- Carries the idler sprocket that takes up the slack of a drive chain, and lets a fitter reset it from outside with one key.
- Wall: 4 mm steel with an upright slot 14.4 mm wide; the stud can stand anywhere along 56 mm of it. Datum: the wall's inner face.
- Outside the wall lie a 2 mm cover and a 5 mm washer.
- Idler: its middle runs 14.5 mm inside the datum. Its bearing's inner ring has a 16 mm bore, is 24 mm across and 18 mm wide; the rim turns just outside that ring.
- The next wall is 42 mm from the datum.
- Load: the chain, pulled with 2.46 kN, bends by 14 degrees to each side of the idler at the highest setting, and presses it down along the slot with 1.2 kN.
- Oily and dusty. 200 a year.

The chain pushes along the slot, so only friction holds the setting. An M10 screw at 40 N m clamps with about 20 kN; at a friction of 0.15 that holds 3 kN, against 1.2. For this the stud has a 28 mm shoulder, which bears on 6.5 mm of wall at each side of the slot, inside its chamfered edge. A spigot, 14 mm wide and 3.5 mm long, guides it in the slot and stays below the wall's outer face, so the screw clamps the wall and not the stud.

Once the clamp is slack, a round spigot would let the stud turn with its screw, which goes in with threadlocker, and a fitter outside couldn't hold it. So the spigot is turned to 16 mm and milled to two flats 14 mm apart, which run along the slot and stop the stud after 3 degrees. The slot's round ends stop this spigot 2.2 mm early, so the wall's designer is asked to cut the slot 2.2 mm longer at each end, which keeps the 56 mm of travel. The slot's far end then lies at most 65.4 mm from the screw, still under the cover, which reaches 66.

The shoulder is 5.5 mm thick, which puts the idler's middle at 14.5. It is chamfered to 22 mm, so it touches the inner ring and not the turning rim. Beyond it a 15.97 mm pin carries the bearing, and an E-clip in a 12 mm groove keeps it on with 0.2 mm of play.

At the shoulder 1.2 kN on a lever of 9 mm gives 32 MPa round the M10 thread, so free-cutting bar will do: turned, milled, tapped and zinc plated.

CAD program (CadQuery, mm):

```python
"""Idler stud."""

import cadquery as cq

PITCH = {3: 0.5, 4: 0.7, 5: 0.8, 6: 1, 8: 1.25, 10: 1.5}
LEAD_IN = 0.5
PILOT_PLAY = 0.03
E_CLIPS, CLIP_PLAY = {9: (18.5, 1.1), 12: (23, 1.3)}, 0.05  # DIN 6799, by groove: outside, thickness
TAP_DRILL = {3: 2.5, 4: 3.3, 5: 4.2, 6: 5, 8: 6.8, 10: 8.5}
FRAME_T = 4
FRAME_OUT = 212
WALL_X = FRAME_OUT - FRAME_T
TOOTH_W = 9
COLLAR_X = 198
CHAIN_X = COLLAR_X - TOOTH_W / 2
IDLER_BORE_D = 16
IDLER_W = 18
IDLER_SPIGOT_D, IDLER_SHOULDER_D, IDLER_TAP, IDLER_GROOVE = 14, 28, 17, 12
IDLER_SPIGOT_TURNED_D = 16  # then milled to two flats, IDLER_SPIGOT_D apart
IDLER_CLIP_AT = WALL_X - CHAIN_X + IDLER_W / 2 + 0.2


def tapped(body, z, d, depth):
    """Blind tapped holes; the drill goes three pitches past the thread."""
    start = cq.Workplane("XY", origin=(0, 0, z))
    return (
        body
        .cut(start.circle(d / 2).extrude(depth))
        .cut(start.circle(TAP_DRILL[d] / 2).extrude(depth + 3 * PITCH[d]))
    )


def idler_stud_section():
    """z = 0 bears on the side frame's wall, and the spigot runs in its slot; an E-clip keeps the idler on."""
    spigot, shoulder, pin, groove = IDLER_SPIGOT_TURNED_D / 2, IDLER_SHOULDER_D / 2, (IDLER_BORE_D - PILOT_PLAY) / 2, IDLER_GROOVE / 2
    foot, neck = LEAD_IN - FRAME_T, WALL_X - CHAIN_X - IDLER_W / 2
    lower, upper = IDLER_CLIP_AT, IDLER_CLIP_AT + E_CLIPS[IDLER_GROOVE][1] + CLIP_PLAY
    return [(0, foot), (spigot - LEAD_IN, foot), (spigot, foot + LEAD_IN), (spigot, 0), (shoulder - 0.3, 0), (shoulder, 0.3), (shoulder, neck - 3),
            (shoulder - 3, neck), (pin, neck), (pin, lower), (groove, lower), (groove, upper), (pin, upper), (pin, upper + 3), (pin - 1, upper + 4), (0, upper + 4)]


section = idler_stud_section()
stud = cq.Workplane("XZ").polyline(section).close().revolve(360, (0, 0), (0, 1))

# the slot runs along x; its sides hold the flats when the screw is turned
flat_y = (IDLER_SPIGOT_D + IDLER_SHOULDER_D) / 4
flats = (
    cq.Workplane("XY")
    .pushPoints([(0, -flat_y), (0, flat_y)])
    .rect(IDLER_SHOULDER_D, (IDLER_SHOULDER_D - IDLER_SPIGOT_D) / 2)
    .extrude(-FRAME_T)
)
stud = stud.cut(flats)
stud = tapped(stud, section[0][1], 10, IDLER_TAP)

result = stud
```
